On a walking exoskeleton, this block fills the space between the corset's curved left flank and a flat metal hip plate. Three are needed a year.

Datum: hip axis; x outward from the body's middle, y back, z up.

- Hip plate: flat face at x = 173, covering y ±35 from z = 22 upward. Two M5 screws at y ±18, z = 36.
- Corset flank: curved both ways, about x = 161 at z = 24 and 137 at z = 112. Four 4 mm rivets at y = -14 and 18, z = 56 and 113.
- A 25 mm square tube ends inside at y = -28 and leaves to the back. Its outer face lies at x = 173, its centre at z = 84 where y = 0, rising 4° backward. It carries the drive loads; the block steadies the plate's foot.
- A belt loop is screwed to the front at x = 165, z = 60.
- An air elbow sits behind the plate above z = 131.
- Indoor use, against a worn corset.

One side must match a doubly curved shell and the other a flat plate, with a tube passing through. Printing in PA12 powder gives all of that without a mould or curved milling, which suits three a year.

The tube carries the heavy loads, so the block can be a hollow cup: 3 mm walls and a 2 mm floor on the corset. Its open side faces the hip plate, which closes it, and loose powder falls out there. It is 68 mm wide and ends at z = 130, just under the elbow.

The opening for the tube in the rear wall leaves it 0.3 mm clear. Nylon holds M5 threads poorly, so two bosses, 13 mm wide and joined to the lower wall, take heat-set brass inserts. Their holes are 6.4 mm wide, as 6 mm would be 0.4 mm too tight for common M5 inserts; that leaves 3.3 mm of boss around them. A smaller boss behind the front wall has a 2.8 mm pilot hole for the belt loop's tapping screw. The floor has four rivet holes, and glue spreads the load between them. The front lower one is at y = -4, not at the -14 given for the corset: there the belt loop's boss would stand across the rivet's axis, 11 mm above the floor, in the way of the tool. At y = -4 the axis passes the boss by 8.6 mm. The corset's designer is asked to move the matching hole back by the same 10 mm. Paint covers the grainy surface.

The model, in build123d:

```python
"""Left hip block. A cup, riveted and glued to the shell, that the hip plate closes. The end of the pelvic frame lies in it."""

import functools
import math
from build123d import *

FLANK = [(-40, 172, 0), (20, 163, 15), (112, 132, 40), (250, 161, 60), (340, 169, 40), (470, 160, 0)]
BREAST = [(-40, -98, 0), (66, -75, 12), (140, -84, 40), (255, -114, 42), (470, -87, 0)]
SPINE = [(-40, 114, 0), (160, 100, 30), (310, 120, 70), (470, 120, 0)]
FLAT = 50
FULLNESS = 2.4
PLATE_T = 2
PAINT_T = 0.08
RIVET_HOLE = 4.2
SEAT_PLATE = (74, [(62, -46, 8), (62, 46, 8)], [(38, 38), (53, 38), (38, -39), (53, -39)])
CLOSURES = [((33, 322), (68, 298)), ((15, 160), (65, 184))]  # on the left flank: the strap's rivet, and that of its loop
BELT = ((17, 26), (165, 60))  # the lowest strap runs to a loop on the hip block: x, height
BLOCK_Y, BLOCK_Z, BLOCK_R = (-32, 36), (24, 130), 7
BLOCK_WALL, BLOCK_FLOOR, BLOCK_BOSS, INSERT = 3, 2, 13, (6.4, 9.5)  # the hip block is hollow; an insert's hole and its length
BLOCK_SCREWS, BLOCK_RIVETS = [(-18, 36), (18, 36)], [(-4, 56), (-14, 113), (18, 56), (18, 113)]  # y and z; the first rivet stands back, so that its tool clears the belt loop's boss
FRAME_Z = 91
FRAME_TUBE = 25
FRAME_REACH = 135
HIP_PLATE_X = 173
X, Y, Z = Vector(1, 0, 0), Vector(0, 1, 0), Vector(0, 0, 1)
UP = (Align.CENTER, Align.CENTER, Align.MIN)


def corner_path(corners, closed=True):
    """Lines and arcs along (a, b, radius) corners."""
    spots, edges, legs = [Vector(c[0], c[1]) for c in corners], [], []
    for k, (here, corner) in enumerate(zip(spots, corners)):
        radius = corner[2] if len(corner) > 2 and (closed or 0 < k < len(spots) - 1) else 0
        if not radius:
            legs.append((here, None, here))
            continue
        back, on = (spots[k - 1] - here).normalized(), (spots[(k + 1) % len(spots)] - here).normalized()
        half = math.acos(back.dot(on)) / 2
        reach = radius / math.tan(half)
        legs.append((here + back * reach, here + (back + on).normalized() * (radius / math.sin(half) - radius), here + on * reach))
    for k, (start, middle, end) in enumerate(legs):
        if middle is not None:
            edges.append(Edge.make_three_point_arc(start, middle, end))
        if (closed or k < len(legs) - 1) and (legs[(k + 1) % len(legs)][0] - end).length > 1e-5:
            edges.append(Edge.make_line(end, legs[(k + 1) % len(legs)][0]))
    return Wire(edges)


def outline(corners):
    """A face with rounded corners."""
    face = Face(corner_path(corners))
    return face if face.normal_at().Z > 0 else -face


def half_section(points):
    """The half section of a turned piece, from (diameter, z) points."""
    return Plane.XZ * outline([(d / 2, z) for d, z in points])


def at(x, y, z, way=Z):
    """A place whose z points the given way."""
    way = Vector(way).normalized()
    return Plane((x, y, z), x_dir=Y if abs(way.X) > 0.9 else Y.cross(way) if abs(way.Y) < 0.9 else X - way * way.X, z_dir=way).location


def drilled(places, d, depth, mouth=0):
    """Holes that go in against each place's z; mouth is the diameter of a 90 degree countersink."""
    tool = Solid.revolve(half_section([(0, 0), *([(mouth, 0), (d, (d - mouth) / 2)] if mouth else [(d, 0)]), (d, -depth), (0, -depth)]), 360, Axis.Z)
    return [place * tool for place in places]


def profile(rows, z):
    slopes = [(b[1] - a[1]) / (b[0] - a[0]) for a, b in zip(rows, rows[1:])]
    size = rows[0][1] + slopes[0] * (z - rows[0][0])
    for (corner, _, blend), before, after in zip(rows[1:], slopes, slopes[1:]):
        size += (after - before) * (max(z - corner, 0) if abs(z - corner) > blend else (z - corner + blend) ** 2 / (4 * blend))
    return size


def skin_xy(turn, z):
    front, back = profile(BREAST, z), profile(SPINE, z)
    sine, cosine = math.sin(math.radians(turn)), math.cos(math.radians(turn))
    radius = ((max(sine, 0) / (profile(FLANK, z) - FLAT)) ** FULLNESS + abs(2 * cosine / (back - front)) ** FULLNESS) ** (-1 / FULLNESS)
    return FLAT + radius * sine, (front + back) / 2 - radius * cosine


def skin_slope(turn, z):
    (xa, ya), (xb, yb), (xc, yc), (xd, yd) = (skin_xy(turn + t, z + h) for t, h in ((-0.05, 0), (0.05, 0), (0, -0.05), (0, 0.05)))
    run = math.hypot(xb - xa, yb - ya)
    nx, ny = (yb - ya) / run, (xa - xb) / run
    return nx, ny, -10 * (nx * (xd - xc) + ny * (yd - yc))


def skin_at(turn, z, out=0):
    """x and y of the left side of the corset, turn degrees from the front and out millimetres above its outer face."""
    (x, y), (nx, ny, nz) = skin_xy(turn, z), skin_slope(turn, z)
    return x + nx * out * math.hypot(1, nz), y + ny * out * math.hypot(1, nz)


def skin(turn, z, out=0):
    return Vector(*skin_at(turn, z, out), z)


def normal(turn, z):
    return Vector(*skin_slope(turn, z)).normalized()


def turn_seen(pull, across, z, out=0):
    """The angle at which a line along the pull meets the shell."""
    low, high, a = pull - 80, pull + 80, math.radians(pull)
    for _ in range(26):
        middle = (low + high) / 2
        x, y = skin_at(middle, z, out)
        low, high = (middle, high) if x * math.cos(a) + y * math.sin(a) < across else (low, middle)
    return middle


def pull_plane(pull):
    a = math.radians(pull)
    return Plane((0, 0, 0), x_dir=(math.cos(a), math.sin(a), 0), z_dir=(math.sin(a), -math.cos(a), 0))


@functools.cache
def trunk(first, last, bottom, top, out):
    """A sector of the trunk, lofted through a section every 10 mm."""
    turns, middle, sections = list(range(first, last + 1, 6)), pull_plane((first + last) / 2).z_dir, []
    for z in range(bottom, top + 1, 10):
        spots = [skin(turn, z, out) for turn in turns]
        behind = [spot - middle * (spot.dot(middle) + 60) for spot in (spots[-1], spots[0])]
        sections.append(Wire([Edge.make_spline(spots, parameters=turns), *Wire.make_polygon([spots[-1], *behind, spots[0]], close=False).edges()]))
    return Solid.make_loft(sections)


HIP_SECTOR = (48, 132, 10, 140)


def plate_place(plate, rear=False):
    """A plate's place on the flat of the chest or back: y up, z outward."""
    turn = 190 if rear else -10
    return Plane((0, skin(turn, plate[0], PAINT_T).Y, plate[0]), x_dir=-X if rear else X, z_dir=normal(turn, plate[0])).location


def on_skin(turn, z, out=0):
    """A place on the left side of the corset: y up, z outward."""
    way = normal(turn, z)
    return Plane(skin(turn, z) + way * out, x_dir=Z.cross(way), z_dir=way).location


FRAME_PLACE = plate_place(SEAT_PLATE, True) * Pos(0, FRAME_Z - SEAT_PLATE[0], PLATE_T)  # on the seat plate: y up, z to the back
BLOCK_HOLES = [on_skin(turn_seen(90, y, z), z) for y, z in BLOCK_RIVETS]


def handed(part, side):
    return part if side == "Left" else part.mirror(Plane.YZ)


def loop_place(k):
    return on_skin(*CLOSURES[k][1]) if k < len(CLOSURES) else Plane((BELT[1][0], BLOCK_Y[0], BELT[1][1]), x_dir=X, z_dir=-Y).location


FRAME_X = HIP_PLATE_X - FRAME_TUBE / 2
side = "Left"

edge = outline([(BLOCK_Y[a], BLOCK_Z[b], BLOCK_R) for a, b in ((0, 0), (1, 0), (1, 1), (0, 1))])
with BuildPart(mode=Mode.PRIVATE) as hollow:
    with BuildSketch(Plane.YZ.offset(HIP_PLATE_X)):
        add(offset(edge, -BLOCK_WALL, mode=Mode.PRIVATE))
        with Locations(*[(y, z - 5) for y, z in BLOCK_SCREWS]):
            SlotCenterToCenter(10, BLOCK_BOSS, rotation=90, mode=Mode.SUBTRACT)
    extrude(amount=-60)
    add(trunk(*HIP_SECTOR, BLOCK_FLOOR), mode=Mode.SUBTRACT)
    if side == "Left":
        add(drilled([loop_place(len(CLOSURES))], 9, 17), mode=Mode.SUBTRACT)
with BuildPart() as block:
    extrude(Plane.YZ.offset(HIP_PLATE_X) * edge, amount=-60)
    add(trunk(*HIP_SECTOR, 0.05), mode=Mode.SUBTRACT)
    add(hollow.part, mode=Mode.SUBTRACT)
    with Locations(FRAME_PLACE * Pos(-FRAME_X - 1, 0, -FRAME_REACH - 0.3)):
        Box(FRAME_TUBE + 2.6, FRAME_TUBE + 0.6, FRAME_REACH, align=UP, mode=Mode.SUBTRACT)
    add(drilled([at(HIP_PLATE_X, y, z, X) for y, z in BLOCK_SCREWS], INSERT[0], INSERT[1] + 1), mode=Mode.SUBTRACT)
    add(drilled([place * Pos(0, 0, BLOCK_FLOOR + 1) for place in BLOCK_HOLES], RIVET_HOLE, 5), mode=Mode.SUBTRACT)
    if side == "Left":
        add(drilled([loop_place(len(CLOSURES))], 2.8, 14), mode=Mode.SUBTRACT)

result = handed(block.part, side)
```
